An operator in clean-room gloves sets gas pressures and vacuum with seven of these, on the sloping face of a control desk.

Each one turns a regulator's plain round shaft, 6 mm in diameter, which ends 20 mm above the desk's face. The regulator's threaded neck and its nut take up the first 5 mm, and the control must not rub on them. Neighbouring shafts are 75 mm apart, and a gloved finger and thumb need at least 30 mm between one control and the next. The setting must be readable from above, it has to survive wiping with alcohol, and the control must come off again for service.

Torque is that of two fingers. Order quantity: 350 a year.

At 350 a year I turn it from 6061 bar; a moulding tool would not pay. The diameter is 36 mm, which fills a gloved grip and leaves 39 mm to the next one. It is 22 mm high, with a 1 mm chamfer round the top.

The 6 mm bore is blind and 15 mm deep, so the top stays closed. Set 6 mm above the desk, the knob clears the neck by 1 mm and takes 14 mm of shaft.

The shaft has no flat, so an M4 set screw holds by friction and lets the pointer be set at any angle. It sits 7 mm above the knob's underside, at about the middle of the engaged length. The wall there is 15 mm thick, so a 10 mm screw disappears in it.

The pointer is a line 1 mm wide and 0.4 mm deep, engraved from 9 mm off centre to the rim. Being cut in, it cannot wipe off. The bare aluminium stands alcohol.

The model, in CadQuery:

```python
"""Knob. z = 0 is its underside, 6 mm above the desk's face."""

import cadquery as cq

KNOB_D = 36
KNOB_H = 22
KNOB_SHAFT = 6
KNOB_BORE = 15
KNOB_INDEX_WIDTH = 1
KNOB_INDEX_START = 9
KNOB_INDEX_DEPTH = 0.4
KNOB_SET_SCREW = (0, 7)

knob = cq.Workplane("XY").circle(KNOB_D / 2).extrude(KNOB_H).faces(">Z").edges().chamfer(1)

shaft_bore = cq.Workplane("XY").circle(KNOB_SHAFT / 2).extrude(KNOB_BORE)

# From the knob's axis out through the +Y side
set_screw = cq.Workplane("XZ").moveTo(*KNOB_SET_SCREW).circle(4 / 2).extrude(-(KNOB_SHAFT + KNOB_D) / 2)

# Index groove, round at its inner end and open at the rim
index_length = KNOB_D / 2 - KNOB_INDEX_START
index = (
    cq.Workplane("XY", origin=(0, 0, KNOB_H - KNOB_INDEX_DEPTH))
    .center(0, KNOB_INDEX_START + index_length / 2)
    .slot2D(index_length + KNOB_INDEX_WIDTH, KNOB_INDEX_WIDTH, 90)
    .extrude(KNOB_INDEX_DEPTH)
)

result = knob.cut(shaft_bore).cut(set_screw).cut(index)
```
